- End wall of a conveyor's chain case, which also carries the inner bearing of the drive shaft.
- Datum: the shaft's centre.
- Case: open at this end, 151 mm wide, from 49 mm above the datum to 87 mm below. Its flanges reach 165 mm to each side, with holes for M6 bolts at 122 mm out and 38.8 mm up, and at 152 mm out, 15.2 and 69.2 mm down.
- The shaft is 30 mm here. It goes into the case from this end with its sprocket on, 83 mm over the teeth.
- Bearing: self-aligning, on the outside, with two M10 bolts 90.5 mm apart, level with the shaft.
- A fixed guard comes within 49.2 mm above the datum when the drive is raised.
- Load when starting: 4.2 kN upward on the bearing, from the chain's pull and the gearmotor overhung at the shaft's other end.
- The hall is dusty, and the chain inside is oiled.
- 200 a year.

The sprocket is bigger than any hole the bearing could cover, so the whole end wall comes off. The shaft goes in with its sprocket on, then this plate closes the case and brings the bearing with it.

The load lies almost in the plate's own plane. Shared by six M6 bolts it is 4.2 / 6 = 0.7 kN each, which presses on the 5.7 mm edge of a hole with 700 / (6 × 5.7) = 20 MPa. The bearing aligns itself, so a flat plate without machined seats is accurate enough.

The outline, 330 × 140 mm, covers the case's flanges. Its top edge is 48.8 mm above the shaft, just under the guard when the drive is raised. The shaft's hole is 38 mm, 4 mm clear all round, and the bearing's housing covers it.

It is laser cut from S235 with all its holes and powder coated. Nothing is folded, tapped or welded.

CAD program (CadQuery, mm):

```python
"""Bearing plate.

The origin lies 118.8 mm above the shaft's centre, on the axis of the roller that the chain drives; z points up.
The bearing sits on the face at x = 0, the case on the other face.
"""

import math
import cadquery as cq

IN = 25.4
RAIL_T = 5.7  # 4 gauge
CORNER_R = 6
CLEAR = {4: 4.5, 5: 5.5, 6: 6.6, 8: 9, 10: 11, 12: 13.5, 20: 22}
NO_60 = dict(pitch=0.75 * IN, roller=11.91, inner=12.57, plate=2.4, height=17.5, pin=5.94, tooth=11.7, strands=[0])
DRIVEN_TEETH = 15
DRIVE_TEETH = 12
DRIVEN_WRAP, DRIVE_WRAP, DRIVE_RUN = 4, 3, 6  # links of the drive chain: on half of each sprocket's wrap, and in a straight run
BOXED_TOP = -70
BOXED_LOW = -210
BEARING_PLATE_W = 13 * IN
CASE_BOLT_AT = [(side * y, z) for side in (-1, 1) for y, z in ((122, -80), (152, -134), (152, -188))]
SBLF206 = dict(bore=30, pitch=90.5, ear=12, flange=76, blend=12, boss=70, height=22.5, seal=58, ring=40, reach=32.5)  # flange bearing on the bearing plate
BEARING_HOLE_D = 38


def pitch_radius(chain, teeth):
    return chain["pitch"] / 2 / math.sin(math.pi / teeth)


def polar(radius, degrees):
    return radius * math.cos(math.radians(degrees)), radius * math.sin(math.radians(degrees))


def seated_pins(chain, teeth, first, count):
    """Pin centres on a sprocket, anticlockwise from the angle of the first."""
    return [polar(pitch_radius(chain, teeth), first + k * 360 / teeth) for k in range(count)]


UPPER_PINS = seated_pins(NO_60, DRIVEN_TEETH, 90 - DRIVEN_WRAP * 360 / DRIVEN_TEETH, 2 * DRIVEN_WRAP + 1)
LOWER_PINS = seated_pins(NO_60, DRIVE_TEETH, 270 - DRIVE_WRAP * 360 / DRIVE_TEETH, 2 * DRIVE_WRAP + 1)
SHAFT_Z = UPPER_PINS[0][1] - LOWER_PINS[-1][1] - math.sqrt((DRIVE_RUN * NO_60["pitch"]) ** 2 - (UPPER_PINS[0][0] - LOWER_PINS[-1][0]) ** 2)

result = (
    cq.Workplane("YZ")
    .center(0, (BOXED_TOP + BOXED_LOW) / 2)
    .rect(BEARING_PLATE_W, BOXED_TOP - BOXED_LOW)
    .extrude(RAIL_T)
    .edges("|X")
    .fillet(CORNER_R)
    .faces(">X")
    .workplane(origin=(0, 0, 0))
    .pushPoints(CASE_BOLT_AT)
    .hole(CLEAR[6])
    .pushPoints([(0, SHAFT_Z)])
    .hole(BEARING_HOLE_D)
    .pushPoints([(side * SBLF206["pitch"] / 2, SHAFT_Z) for side in (-1, 1)])
    .hole(CLEAR[10])
)
```
